A sheet cover protects a trolley's screen, and two arms like this swing it from upright, where it shades the screen, down over it. Seen from the M8 pivot stud with the cover open, the back of the sheet lies 70 mm away from the operator and runs from 30 to 240 mm up, with M3 screws at 45 and 156. A fixed 5 mm pin stands 22 mm straight above the stud and must stop the cover at both ends of its 165 degrees. A 30 mm friction disc, clamped against the arm's flat side, holds any position between. The cover weighs about 0.4 kg, and a gust adds some 12 N. Needed each year: 300.

The load is small, so the thread decides the thickness. M3 screws enter the arm's edge, and 6 mm leaves 1.5 mm of metal on each side of them. The piece is laser-cut from aluminium 6061-T6, tapped 7 mm deep in that edge, and tumbled, which breaks the edges that a hand meets.

From a broad foot round the stud the arm reaches back and then up behind the sheet. Its upright edge is straight at 70 mm and ends at 190, above the upper screw, so it stiffens most of the sheet's height. It narrows to 11 mm at the top.

The foot gives the friction disc a full flat face. Round the 8.2 mm pivot hole runs a curved slot, 5.2 wide at radius 22, over 165 degrees. The fixed pin lies at one end of it with the cover open and at the other with it shut, so no separate stop is needed.

CAD program (CadQuery, mm):

```python
"""Cover arm, drawn lying flat with the pivot stud's axis as z: x points away from the operator (COVER_Y) and y up (COVER_Z)."""

import math
import cadquery as cq

SCREEN_ARM_T = 6
NECK_PIN_R = 22
COVER_SWING = 165
COVER_Y = 68
COVER_Z = (30, 240)
COVER_T = 2
COVER_SCREWS = (45, 156)
PITCH = {1.6: 0.35, 2: 0.4, 2.5: 0.45, 3: 0.5, 4: 0.7, 5: 0.8, 6: 1, 8: 1.25, 10: 1.5}


def outline(corners):
    """A closed wire through corners (x, y). A third number rounds the corner."""
    points = [cq.Vector(c[0], c[1]) for c in corners]
    wire = cq.Workplane("XY")
    for k, corner in enumerate(corners):
        here, size = points[k], corner[2] if len(corner) > 2 else 0
        back, on = (points[k - 1] - here).normalized(), (points[(k + 1) % len(points)] - here).normalized()
        half = math.acos(max(-1, min(1, back.dot(on)))) / 2
        reach = size / math.tan(half)
        start, end = here + back * reach, here + on * reach
        wire = wire.lineTo(start.x, start.y) if k else wire.moveTo(start.x, start.y)
        if size > 0:
            crown = here + (back + on).normalized() * (size / math.sin(half) - size)
            wire = wire.threePointArc((crown.x, crown.y), (end.x, end.y))
    return wire.close()


def tap(a, b, d, spots):
    """Tapped holes of d along x from a to b, whose pilot runs further and ends in the drill's point."""
    pitch = PITCH[d]
    pilot, end = d - pitch, b + 2 * pitch
    tip = end + pilot / 2 * math.tan(math.radians(20))
    hole = (
        cq.Workplane("XY")
        .polyline([(a, 0), (a, d / 2), (b, d / 2), (b, pilot / 2), (end, pilot / 2), (tip, 0)])
        .close()
        .revolve(360, (0, 0), (1, 0))
    )
    holes = cq.Workplane("XY")
    for y, z in spots:
        holes = holes.add(hole.translate((0, y, z)))
    return holes.combine()


def arc_slot(thickness, r, start, swing, width):
    def at(radius, angle):
        return radius * math.cos(math.radians(angle)), radius * math.sin(math.radians(angle))

    outer, inner = r + width / 2, r - width / 2
    middle, end = start + swing / 2, start + swing
    return (
        cq.Workplane("XY")
        .moveTo(*at(outer, start))
        .threePointArc(at(outer, middle), at(outer, end))
        .tangentArcPoint(at(inner, end), relative=False)
        .threePointArc(at(inner, middle), at(inner, start))
        .tangentArcPoint(at(outer, start), relative=False)
        .close()
        .extrude(thickness)
    )


back, low = COVER_Y + COVER_T, COVER_Z[0] - 0.5
arm = outline(
    [(-30, -30, 29), (20, -30, 40), (92, -6, 25), (90, 60, 100), (back + 11, 190, 6), (back, 190), (back, low), (-30, low, 29)]
).extrude(SCREEN_ARM_T)
arm = arm.cut(cq.Workplane("XY").circle(8.2 / 2).extrude(SCREEN_ARM_T))
arm = arm.cut(arc_slot(SCREEN_ARM_T, NECK_PIN_R, 90 - COVER_SWING, COVER_SWING, 5.2))
arm = arm.cut(tap(back, back + 7, 3, [(y, SCREEN_ARM_T / 2) for y in COVER_SCREWS]))

result = arm
```
